The nose cover of a low indoor vehicle, 200 a year, gives it a smooth face and comes off for service. Measured forward from the vehicle's centre and up from the floor, it continues side panels that end 469 ahead, 697 apart over their outer faces and 332 high, and is held by posts ending 540 ahead at x = ±212, height 279, and by side brackets 481 ahead at heights 66 and 176, on a welded frame that may be 0.5 mm out. It also carries a dark insert with lamps, an arch 640 wide from 71 to 196 high, curved to about 886 radius and leaning back 9°, whose back is 601 ahead on the centreline at height 25; a bumper fills the middle 635 below height 82. The bumper goes on after the nose cover, and only its carrier, 601 wide, reaches back through it. On top, two strips flush with the side panels, 674 apart over their outer edges, lie inside the nose cover's rim, and a sheet 324 high runs in under that rim to 558 ahead on the centreline.

A large, thin, curved shell at 200 a year suits vacuum forming: one tool shapes it, where an injection mould of this size wouldn't pay. I use 3 mm ABS, which forms, glues and paints well. The program draws the full 3 throughout, but the tool has nearly twice the area of its footprint, so the formed wall will average about 1.6. Its inner face lies on the tool and stays true; behind the insert, a gap-filling glue must make up what the wall has lost, about 1.4 more than the 0.2 drawn.

The shape follows from pulling it off the tool. The sides taper by 3°, the nose leans back with the insert's 9°, and the vertical nose corners have 30 mm radii so that the sheet doesn't thin too far.

The insert lies in a formed recess. Routing leaves a land behind its edge for the glue, about 5 wide at the sides, and opens the rest for the lamps and the bumper's carrier. The top is trimmed back to a 12 mm lip.

Six screws hold the mask. The two upper ones sit in flat-bottomed dimples, as their heads wouldn't bear on the curved face. Holes of 6.5 for M5 take up 0.75 each way, enough for the frame's error.

CAD program (CadQuery, mm):

```python
"""Front mask. The origin is on the floor under the vehicle's centre; the nose points to -y."""

import math
import cadquery as cq

SKIN_HOLE = 6.5
SIDES = (1, -1)
WIDTH, RIM, GROUND = 700, 332, 25
SEAM = 470  # from the centre to the seam between side panel and mask
NOSE_Y, NOSE_R, CORNER_R, RAKE = 615, 900, 30, 9
DRAFT = 3
MASK_T, RIM_R, LIP, SETBACK = 3, 8, 12, 14
FORM_BACK = 450  # the forming tools run on past the trim line
ARCH = [(323, -20), (323, 100), (311, 165), (296, 199)]
ARCH_R, BROW_R = 28, 6
OPENING = [(315, 0), (315, 100), (303, 164), (288, 190), (150, 190), (130, 182)]
BROW_X, BROW_Z, DIMPLE_D, DIMPLE_Y = 212, 279, 20, -543
EAR_Y, EAR_Z = 481, (66, 176)
LAND = SETBACK + 0.2
BUMPER_R = 878
RAKED = cq.Plane(
    origin=(0, -NOSE_Y, GROUND),
    xDir=(1, 0, 0),
    normal=(0, math.sin(math.radians(RAKE)), math.cos(math.radians(RAKE))),
)


def tan(degrees):
    return math.tan(math.radians(degrees))


def front(y):
    """The plane across the vehicle at y, looking forward; sketches on it are (x, z)."""
    return cq.Plane(origin=(0, y, 0), xDir=(1, 0, 0), normal=(0, -1, 0))


def both_sides(half):
    """A closed outline from its right half."""
    return [*half, *[(-x, y) for x, y in reversed(half)]]


def rounded(points, radius, grow=0):
    """A polygon with round corners, grown outward by grow."""
    outline = cq.Wire.makePolygon([cq.Vector(x, y, 0) for x, y in points], close=True)
    outline = outline.fillet2D(radius, outline.Vertices())
    return outline.offset2D(grow, "arc")[0] if grow else outline


def on_skin(x, z, inset=0):
    """The y of the nose at (x, z), inset from its outer face."""
    depth = math.sqrt((NOSE_R - inset) ** 2 - x**2)
    return -NOSE_Y + (NOSE_R - depth) / math.cos(math.radians(RAKE)) + (z - GROUND) * tan(RAKE)


def skin(inset):
    """All that lies behind the raked, curved nose, inset from its outer face."""
    x, back = WIDTH / 2 + 50, 260
    y = NOSE_R - math.sqrt((NOSE_R - inset) ** 2 - x**2)
    return (
        cq.Workplane(RAKED)
        .workplane(offset=-80)
        .moveTo(-x, y)
        .threePointArc((0, inset), (x, y))
        .lineTo(x, back)
        .lineTo(-x, back)
        .close()
        .extrude(480)
    )


def plan_cutter(half_width):
    """The front half of the opening between the top lips of this mask and its twin at the vehicle's rear."""
    tip = on_skin(0, RIM) + LIP
    corner = tip + BUMPER_R - math.sqrt(BUMPER_R**2 - half_width**2)
    return (
        cq.Workplane("XY", origin=(0, 0, RIM - 16))
        .moveTo(half_width, 0)
        .lineTo(half_width, corner)
        .threePointArc((0, tip), (-half_width, corner))
        .lineTo(-half_width, 0)
        .close()
        .extrude(20)
        .edges("|Z")
        .edges("<Y")
        .fillet(14)
    )


def edges_between(part, first, second):
    """The edges that a face of the first list shares with one of the second."""
    a, b = ([e for f in faces for e in f.Edges()] for faces in (first, second))
    return [
        e
        for e in part.edges().vals()
        if any(e.isSame(o) for o in a) and any(e.isSame(o) for o in b)
    ]


def faces_on_skin(part, inset):
    def lies_on(face):
        points = [v.Center() for v in face.Vertices()]
        return all(abs(on_skin(p.x, p.z, inset) - p.y) < 0.02 for p in points)

    return [f for f in part.faces().vals() if f.geomType() == "CYLINDER" and lies_on(f)]


def recess_walls(part):
    return [f for f in part.faces().vals() if abs(f.normalAt().y) < 0.03]


def mask_form(inset):
    """The mask as a solid: its outside at inset 0, its forming tool, before about 0.5% is added for the ABS's shrinkage, at inset MASK_T."""

    def side(y):
        return WIDTH / 2 - inset + (y + SEAM) * tan(DRAFT)

    def top(y):
        return RIM - inset + (y + SEAM) * tan(DRAFT)

    ahead, behind = -NOSE_Y - 10, -FORM_BACK

    mouth = rounded(both_sides(ARCH), ARCH_R, inset + 1.5)
    floor = mouth.offset2D(-110 * tan(1.2), "intersection")[0]
    recess = cq.Workplane(
        obj=cq.Solid.makeLoft(
            [mouth.moved(cq.Location(front(ahead))), floor.moved(cq.Location(front(ahead + 110)))],
            True,
        )
    ).cut(skin(LAND + inset))

    form = (
        cq.Workplane("YZ", origin=(-WIDTH, 0, 0))
        .polyline([(ahead, GROUND - 8), (behind, GROUND - 18), (behind, top(behind)), (ahead, top(ahead))])
        .close()
        .extrude(2 * WIDTH)
    )
    sides = (
        cq.Workplane("XY")
        .polyline(both_sides([(side(ahead), ahead), (side(behind), behind)]))
        .close()
        .extrude(2 * RIM)
    )
    form = form.intersect(sides).intersect(skin(inset))

    corners = [e for e in faces_on_skin(form, inset)[0].Edges() if abs(e.Center().x) > BROW_X]
    form = form.newObject(corners).fillet(CORNER_R - inset)
    rim = [e for e in form.faces(">Z").edges().vals() if e.Center().y < behind - 1]
    form = form.newObject(rim).fillet(RIM_R - inset)

    form = form.cut(recess)
    brow = edges_between(form, recess_walls(form), faces_on_skin(form, inset))
    form = form.newObject(brow).fillet(BROW_R - inset)
    root = edges_between(form, recess_walls(form), faces_on_skin(form, LAND + inset))
    form = form.newObject(root).fillet(2.5 + inset)

    for x in (BROW_X, -BROW_X):  # flat seats for the brow screws
        seat = DIMPLE_D / 2 - 3 + inset * tan(35)
        cone = cq.Solid.makeCone(
            seat,
            seat + 20 * tan(20),
            20,
            cq.Vector(x, DIMPLE_Y + inset, BROW_Z),
            cq.Vector(0, -1, 0),
        )
        dimple = cq.Workplane(obj=cone).edges(">Y").fillet(2 + inset)
        form = form.cut(dimple)
        rim = [
            e
            for f in faces_on_skin(form, inset)
            for w in f.innerWires()
            for e in w.Edges()
            if e.Center().x * x > 0
        ]
        form = form.newObject(rim).fillet(MASK_T + 1 - inset)
    return form


def ear_hole(side, z):
    """The hole where a side screw bears on the mask."""
    normal = cq.Vector(side, -tan(DRAFT), 0).normalized()
    seat = cq.Vector(side * (WIDTH / 2 - (EAR_Y - SEAM) * tan(DRAFT)), -EAR_Y, z)
    return cq.Workplane(
        obj=cq.Solid.makeCylinder(SKIN_HOLE / 2, 4 * MASK_T, seat - normal * (2 * MASK_T), normal)
    )


def make_front_mask():
    trim = (
        cq.Workplane("XY")
        .box(WIDTH + 100, 200, 400, centered=(True, False, False))
        .translate((0, -SEAM - 200, GROUND))
    )
    mask = mask_form(0).cut(mask_form(MASK_T)).intersect(trim)

    # the top is trimmed back to a lip
    mask = mask.cut(plan_cutter(WIDTH / 2 - LIP))

    # the recess keeps a land for the insert
    outline = rounded(both_sides(OPENING), 12).moved(cq.Location(front(-SEAM)))
    mask = mask.cut(cq.Workplane(front(-SEAM)).add(outline).toPending().extrude(NOSE_Y))
    mask = mask.cut(
        cq.Workplane(front(-SEAM))
        .pushPoints([(BROW_X, BROW_Z), (-BROW_X, BROW_Z)])
        .circle(SKIN_HOLE / 2)
        .extrude(NOSE_Y)
    )

    for side in SIDES:
        for z in EAR_Z:
            mask = mask.cut(ear_hole(side, z))
    return mask


result = make_front_mask()
```
